Please design the plate that closes the top of a hexacopter's nylon body. Take the body's centre as datum, with the nose at 0 degrees.

Six arm sockets stand at 30, 90, 150, 210, 270 and 330 degrees. Each has a tenon at radius 94 mm, 8 mm along the arm, 36 mm across and 3 mm high, with its top 1 mm chamfered. At full thrust each tenon pushes inward with up to 1.1 kN, all six at once. M3 threads in the arms lie at radii 84 and 104; those screws must not take the push. Canopy screws, M3, lie 126 mm along and 25 mm to the left of each arm's axis.

The rim has 68 mm wide faces at radius 135 on the arms, and 48 mm faces at 124 between them, both measured to the sharp corners; all these corners are then rounded to 8 mm. A 112 mm round deck sits in the middle at the same level, with leads rising round it. Two electronic units, up to 24 x 46 mm, stand at radius 87 on nose and tail. We need 20 a year.

Six equal inward pushes put the plate in ring compression, with about 1.1 kN between neighbouring arms. Flat 7075 sheet, laser cut, suits that.

The thickness comes from buckling. Beside a window the inner strip is 17 mm wide and 44 mm long. At 1.5 mm thick it holds about 1.7 kN as a pinned strut, while 1 mm would hold only 0.5 kN.

The tenon slots are 8.5 x 36.8 mm, so the tenon's inboard face meets the plate after 0.25 mm. The arm screws pass through slots 4.4 mm long and 3.4 mm wide, lying along the arm. The tenon therefore bears before a screw does.

The central opening is 134 mm across and leaves an 11 mm ring round the deck for the leads. Four windows of 24 x 44 mm save mass between the arms. The bays at nose and tail stay whole, because the electronic units stand there.

The part in FreeCAD (millimetres):

```python
"""Top plate."""

import math

import FreeCAD as App
import Part
from FreeCAD import Vector

ARM_ANGLES = range(30, 360, 60)
CLEAR = {3: 3.4, 4: 4.5, 5: 5.3, 6: 6.4}  # clearance holes for metric screws
LOBE_R, LOBE_HALF, NOTCH_R, NOTCH_HALF, LOBE_CORNER = 135, 34, 124, 24, 8
ARM_SCREWS_X, ARM_SCREW_FLOAT = (84, 104), 1  # they stand in short slots of the top plate, and only hold it down
TENON_X = sum(ARM_SCREWS_X) / 2
TENON = (8, 36)
TENON_CORNER = 1.5
TENON_PLAY = (0.5, 0.8)  # in its slot, along and across the arm
PILLAR_ANGLES = (60, 120, 240, 300)
CANOPY_SCREW = (126, 25)  # along and across each arm
PLATE_T = 1.5
PLATE_OPENING_R = 67
PLATE_WINDOW, PLATE_WINDOW_R = (24, 44), 96
Z = Vector(0, 0, 1)


def profile(corners, radius):
    """A face through corners, each rounded to radius."""
    arcs = []
    for i, corner in enumerate(corners):
        back = (corners[i - 1] - corner).normalize()
        ahead = (corners[(i + 1) % len(corners)] - corner).normalize()
        half = back.getAngle(ahead) / 2
        inward = (back + ahead).normalize()
        reach = radius / math.tan(half)
        middle = corner + inward * (radius / math.sin(half) - radius)
        arcs.append(Part.Arc(corner + back * reach, middle, corner + ahead * reach))
    edges = []
    for i, arc in enumerate(arcs):
        following = arcs[(i + 1) % len(arcs)]
        edges += [arc.toShape(), Part.LineSegment(arc.EndPoint, following.StartPoint).toShape()]
    return Part.Face(Part.Wire(edges))


def lobes():
    """The body's outline: a lobe at each arm, a notch between."""
    corners = []
    for a in ARM_ANGLES:
        for r, half, turn in ((LOBE_R, LOBE_HALF, a), (NOTCH_R, NOTCH_HALF, a + 30)):
            corners += [App.Rotation(Z, turn).multVec(Vector(r, side * half, 0)) for side in (-1, 1)]
    return profile(corners, LOBE_CORNER)


def rounded_rectangle(x, length, width, radius):
    """A rounded rectangle centred at x on the X axis."""
    u, v = length / 2, width / 2
    return profile([Vector(x - u, -v, 0), Vector(x + u, -v, 0), Vector(x + u, v, 0), Vector(x - u, v, 0)], radius)


def slot(x, separation, width):
    """A slot along the X axis, centred at x."""
    u, r = separation / 2, width / 2
    return Part.Face(Part.Wire([
        Part.LineSegment(Vector(x - u, -r, 0), Vector(x + u, -r, 0)).toShape(),
        Part.Arc(Vector(x + u, -r, 0), Vector(x + u + r, 0, 0), Vector(x + u, r, 0)).toShape(),
        Part.LineSegment(Vector(x + u, r, 0), Vector(x - u, r, 0)).toShape(),
        Part.Arc(Vector(x - u, r, 0), Vector(x - u - r, 0, 0), Vector(x - u, -r, 0)).toShape(),
    ]))


CANOPY_SCREWS = [App.Rotation(Z, a).multVec(Vector(*CANOPY_SCREW, 0)) for a in ARM_ANGLES]


def plate_windows():
    window = rounded_rectangle(PLATE_WINDOW_R, *PLATE_WINDOW, 8)
    return [window.rotated(Vector(), Z, a) for a in PILLAR_ANGLES]


def plate_slots():
    """Over each arm, one slot for the socket's tenon and one for each screw."""
    slots = [rounded_rectangle(TENON_X, TENON[0] + TENON_PLAY[0], TENON[1] + TENON_PLAY[1], TENON_CORNER)]
    slots += [slot(x, ARM_SCREW_FLOAT, CLEAR[3]) for x in ARM_SCREWS_X]
    return [s.rotated(Vector(), Z, a) for a in ARM_ANGLES for s in slots]


plate = lobes().extrude(Vector(0, 0, PLATE_T))
cuts = [Part.makeCylinder(PLATE_OPENING_R, PLATE_T)]
cuts += [face.extrude(Vector(0, 0, PLATE_T)) for face in plate_windows() + plate_slots()]
cuts += [Part.makeCylinder(CLEAR[3] / 2, PLATE_T, p) for p in CANOPY_SCREWS]

result = plate.cut(cuts)
Part.show(result)
```
